A plastic service door closes the flank of a cleaning machine. Near its lower front corner it needs a fixed point to screw to; this part provides it.

Requirements:

- It stands on a 30 mm wide tongue of the steel floor plate, whose end is flush with the door's inner face.
- The door's screw is 129 mm above the plate. It is an M5, 10 mm long, and passes a skin of about 3.5 mm. The door's hole is oversize, so the door can grow with heat.
- The face toward the door is flat and upright.
- Someone leaning on the door puts up to 200 N on this point, square to the door.
- Damp air and occasional splashes.
- Yearly need: 600.

The load bends an upright strip about its foot: 200 N × 129 mm = 26 N m. A strip 30 mm wide, as wide as the tongue, and 6 mm thick has a section modulus of 180 mm³. That gives 143 MPa, and 179 MPa at the very foot, where the rounded corners leave a width of 24 mm. S235 carries both. At 4 mm the foot would reach 403 MPa and stay bent.

The 6 mm also suits the screw. About 6.5 mm of it is left behind the door's skin, so the M5 thread is cut straight into the strip and no nut is needed behind a closed panel.

The strip is laser-cut, tapped, bevelled at the foot, welded upright on the tongue and coated with the frame. It ends 14 mm above the screw, and its corners are rounded to 3 mm.

The bevel makes room for a second weld. The strip's outer face is flush with the tongue's end, so a fillet fits only on the inner side, and on its own it would be bent open at its root by someone leaning on the door: with a throat of 4 mm it would see 403 MPa. The foot's outer edge is therefore bevelled by 3 mm; this groove is welded too, and ground flush. The two seams lie about 6 mm apart, and the outer one carries 4.3 kN on 24 mm × 3 mm, or 60 MPa.

The model, in FreeCAD:

```python
"""Door stay, drawn lying flat. The origin is on the screw's axis, in the face away from the door; y points up from the floor plate, and z to the door."""

import FreeCAD as App
import Part
from FreeCAD import Vector

DOOR_SCREWS = ((592, 1054), (785, 1054), (330, 748), (278, 520), (760, 585))
RAIL = (40, 60, 3)
RAIL_LOW = 325
RAIL_TOP = RAIL_LOW + RAIL[1]
FLOOR_T = 6
STAY_T = 6
TAB_W = 30

wide = TAB_W
below = DOOR_SCREWS[3][1] - RAIL_TOP - FLOOR_T
above = 14
d = 5
holes = [(0, 0)]
t = STAY_T
bevel = 3  # of the foot's outer edge, for a weld that is ground flush

strip = Part.makeBox(wide, below + above, t, Vector(-wide / 2, -below, 0))
strip = strip.makeFillet(3, [e for e in strip.Edges if e.BoundBox.ZLength > t / 2])
for x, y in holes:
    strip = strip.cut(Part.makeCylinder(d / 2, t + 2, Vector(x, y, -1)))

wedge = Part.Face(Part.makePolygon([
    Vector(-wide, -below - 1, t - bevel - 1),
    Vector(-wide, -below + bevel + 1, t + 1),
    Vector(-wide, -below - 1, t + 1),
    Vector(-wide, -below - 1, t - bevel - 1),
])).extrude(Vector(2 * wide, 0, 0))
strip = strip.cut(wedge)

result = strip
Part.show(result)
```
